This is the running surface of a chair caster: it must roll quietly on wood, tile and low carpet without marking them, and turn easily on the spot.

- It surrounds a polypropylene wheel core, from a rim of 22 mm radius whose edges lie 12 mm each side of the middle plane.
- From that rim stands a ring 8 mm wide, out to 29.5 mm radius, with 15 openings between the radii of 23 and 26.5 mm.
- Outside diameter: 75 mm, as the axle's height is set.
- The wheel turns between flat legs 27 mm apart, and must not rub.
- Load: 623 N on the floor, for five years of daily use.
- It must not creep round the core or come off sideways.
- 1,000,000 a year.

Polyurethane is soft enough for wood floors and wears well. The thermoplastic grade can be injected straight over the core, which suits the volume. It does not bond to polypropylene, so it flows through the 15 openings and round the ring, and is locked both round the wheel and sideways.

The section is an oval crown between two flat sides. The crown touches the floor in the middle, so the wheel scrubs less when it turns on the spot than a flat tread would. Over the ring there are 8 mm of soft material to take the load.

The sides are flat out to a radius of 26.5 mm and 24 mm apart, flush with the rim and 1.5 mm from each leg. They also give the mould a gate position away from the floor, which is faced off afterwards. The mould parts round the crown, so a fine line there has to be kept low.

The part in FreeCAD (millimetres):

```python
"""Tread."""

import FreeCAD as App
import Part
from FreeCAD import Vector
from math import acos, cos, pi, radians, sin, sqrt, tan

WHEEL_D, WHEEL_W = 75, 24
FLAT_R, FLAT_STEP = 26.5, 0.3  # the tread's flat side ends in a small step
TREAD_OVAL = 16  # radial half axis of the tread's oval section
RIM_OUT_R = 22
DRAFT, HUB_FILLET = 1, 0.8
ANCHOR_R, ANCHOR_W = 29.5, 8  # ring buried in the tread
KEYS, KEY_IN_R, KEY_OUT_R, KEY_RIB = 15, 23, 26.5, 2.5  # openings in it that the tread runs through


def key_outline(grow):
    """Opening between the rib along x and the next one, grown outwards all round."""
    middle = Vector(cos(pi / KEYS), sin(pi / KEYS), 0)
    to_rib = Vector(0, -1, 0)
    y = KEY_RIB / 2 + HUB_FILLET
    corners = []
    for reach, side in ((KEY_IN_R + HUB_FILLET, -1), (KEY_OUT_R - HUB_FILLET, 1)):
        centre = Vector(sqrt(reach**2 - y**2), y, 0)
        to_arc = centre * (side / reach)
        between = (to_arc + to_rib).normalize()
        corners.append([centre + d * (HUB_FILLET + grow) for d in (to_arc, between, to_rib)])
    inner, outer = corners
    # the same corners at the next rib
    far_inner, far_outer = [
        [middle * (2 * p.dot(middle)) - p for p in corner] for corner in corners
    ]
    curves = [
        Part.Arc(inner[0], inner[1], inner[2]),
        Part.LineSegment(inner[2], outer[2]),
        Part.Arc(outer[2], outer[1], outer[0]),
        Part.Arc(outer[0], middle * (KEY_OUT_R + grow), far_outer[0]),
        Part.Arc(far_outer[0], far_outer[1], far_outer[2]),
        Part.LineSegment(far_outer[2], far_inner[2]),
        Part.Arc(far_inner[2], far_inner[1], far_inner[0]),
        Part.Arc(far_inner[0], middle * (KEY_IN_R - grow), inner[0]),
    ]
    return Part.Wire([c.toShape() for c in curves])


def make_hub():
    """Axis along z, drafted both ways from the parting at z = 0."""
    half, lean = WHEEL_W / 2, tan(radians(DRAFT))
    anchor = ANCHOR_W / 2
    outline = [(0, 0), (ANCHOR_R, 0), (ANCHOR_R - anchor * lean, anchor),
               (RIM_OUT_R + (half - anchor) * lean, anchor), (RIM_OUT_R, half), (0, half), (0, 0)]
    profile = Part.Face(Part.makePolygon([Vector(x, 0, z) for x, z in outline]))
    hub = profile.revolve(Vector(0, 0, 0), Vector(0, 0, 1), 360)

    top = key_outline(anchor * lean)
    top.translate(Vector(0, 0, anchor))
    key = Part.makeLoft([key_outline(0), top], True, True)
    keys = [key.rotated(Vector(0, 0, 0), Vector(0, 0, 1), i * 360 / KEYS) for i in range(KEYS)]
    hub = hub.cut(keys)
    return hub.fuse(hub.mirror(Vector(0, 0, 0), Vector(0, 0, 1)))


def tread_form():
    """The wheel's outer shape, solid to the axis: an oval crown between two flat sides."""
    half = WHEEL_W / 2
    centre = WHEEL_D / 2 - TREAD_OVAL
    end = acos((FLAT_R - centre) / TREAD_OVAL)  # where the oval meets the step
    across = (half - FLAT_STEP) / sin(end)
    oval = Part.Ellipse(Vector(WHEEL_D / 2, 0, 0), Vector(centre, 0, across), Vector(centre, 0, 0))
    sides = Part.makePolygon([
        Vector(FLAT_R, 0, half - FLAT_STEP),
        Vector(FLAT_R, 0, half),
        Vector(0, 0, half),
        Vector(0, 0, -half),
        Vector(FLAT_R, 0, -half),
        Vector(FLAT_R, 0, FLAT_STEP - half),
    ])
    profile = Part.Wire([
        Part.ArcOfEllipse(oval, -end, 0).toShape(),
        Part.ArcOfEllipse(oval, 0, end).toShape(),
        *sides.Edges,
    ])
    return Part.Face(profile).revolve(Vector(0, 0, 0), Vector(0, 0, 1), 360)


result = tread_form().cut(make_hub())
Part.show(result)
```
